In an 80 A meter terminal, this piece pulls a supply wire against a fixed copper bar when a screw is turned.

Datum: the screw's axis, and the bar's wire side as z = 0, with z toward the screw's head and y toward the wire entry, in mm.

- Bar: 8 wide, z 0 to 3.
- Screw: M5 x 12, threaded to 0.5 from its head, tip standing on the bar at z 3, underside of head at z 15. It turns but doesn't advance.
- Wire: up to 25 mm², through an entry 7.5 square from z -7.5 to 0. Clamp down to under 1.
- At no setting may a wire slip in on the wrong side of the clamping face.
- Pocket: x from -6.2 to 6.2, y from -5.2 to 5.2, floor z -14.4. Toward the entry it goes on to y 8.2, but only 7.9 wide. A rib 1.5 wide stands on the floor at x = 0, from y -5.2 to 4.5, and the open clamp rests on its top at z -9.3.
- Load: 2.5 N·m on the screw, up to 4.2 kN of pull.
- Indoors, -25 to 55 °C. Quantity: 800,000 a year.

At 800,000 a year a folded strip suits the job: 1.8 mm DC01 steel, stamped, bent round a mandrel, tapped, carbonitrided and zinc plated.

The strip forms a frame 8.4 mm wide and 11.1 mm high inside, which passes round the 8 mm bar. Its ends lap over each other at the screw. One thickness would give the M5 thread just over two turns; the two laps give 3.6 mm, or 4.5 turns, and the screw through both keeps the frame from opening.

An apron 6.4 mm wide is bent down from the floor on the entry side. As the floor rises 7.2 mm, the apron follows and blocks the space beneath it.

The walls share 4.2 kN over 36 mm², or 117 MPa. The floor is weaker. A thin wire at its middle gives about 990 MPa by the elastic sum, 4,200 x 10.2 / 8 over 5.4 mm³. The drilled laps are no stronger; both must be tested at full torque.

The model, in CadQuery:

```python
"""Terminal cage. Folded strip: the screw runs in both lapped ends and locks them, and the apron shuts the entry behind the rising floor.

Here z = 0 is the underside of the cage's floor, which lies at the brief's z -9.3 with the clamp open.
"""

import cadquery as cq

CAGE_W, CAGE_H, CAGE_L = 8.4, 11.1, 10  # inside
CAGE_T, CAGE_R, CAGE_GAP, CAGE_TIPS = 1.8, 0.9, 0.05, (3.3, 4.5)  # strip, inner radius, and the two lapped ends past the screw's axis
APRON_W, APRON_H = 6.4, 6.7
SCREW_D = 5
CAGE_TOP = CAGE_H + 3 * CAGE_T + CAGE_GAP

x_in, x_out = CAGE_W / 2, CAGE_W / 2 + CAGE_T
inner, outer = CAGE_T + CAGE_H, CAGE_TOP - CAGE_T  # undersides of the lapped ends

frame = (
    cq.Workplane("XZ")
    .polyline([
        (CAGE_TIPS[0], inner),
        (-x_in, inner),
        (-x_in, CAGE_T),
        (x_in, CAGE_T),
        (x_in, outer),
        (-CAGE_TIPS[1], outer),
        (-CAGE_TIPS[1], CAGE_TOP),
        (x_out, CAGE_TOP),
        (x_out, 0),
        (-x_out, 0),
        (-x_out, inner + CAGE_T),
        (CAGE_TIPS[0], inner + CAGE_T),
    ])
    .close()
    .extrude(CAGE_L / 2, both=True)
    .edges("|Y")
    .filter(lambda e: abs(abs(e.Center().x) - x_in) < 0.01)
    .fillet(CAGE_R)
    .edges("|Y")
    .edges("<X or >X")
    .fillet(CAGE_R + CAGE_T)
)

y_in = CAGE_L / 2 + CAGE_R
y_out = y_in + CAGE_T
apron = (
    cq.Workplane("YZ")
    .polyline([
        (0, 0),
        (y_in, 0),
        (y_in, CAGE_T - APRON_H),
        (y_out, CAGE_T - APRON_H),
        (y_out, CAGE_T),
        (0, CAGE_T),
    ])
    .close()
    .extrude(APRON_W / 2, both=True)
    .edges(cq.selectors.NearestToPointSelector((0, y_in, 0)))
    .fillet(CAGE_R)
    .edges("|X")
    .edges(">Y and >Z")
    .fillet(CAGE_R + CAGE_T)
)

screw = (
    cq.Workplane("XY", origin=(0, 0, inner))
    .circle(SCREW_D / 2)
    .extrude(CAGE_TOP - inner)
)

result = frame.union(apron).cut(screw)
```
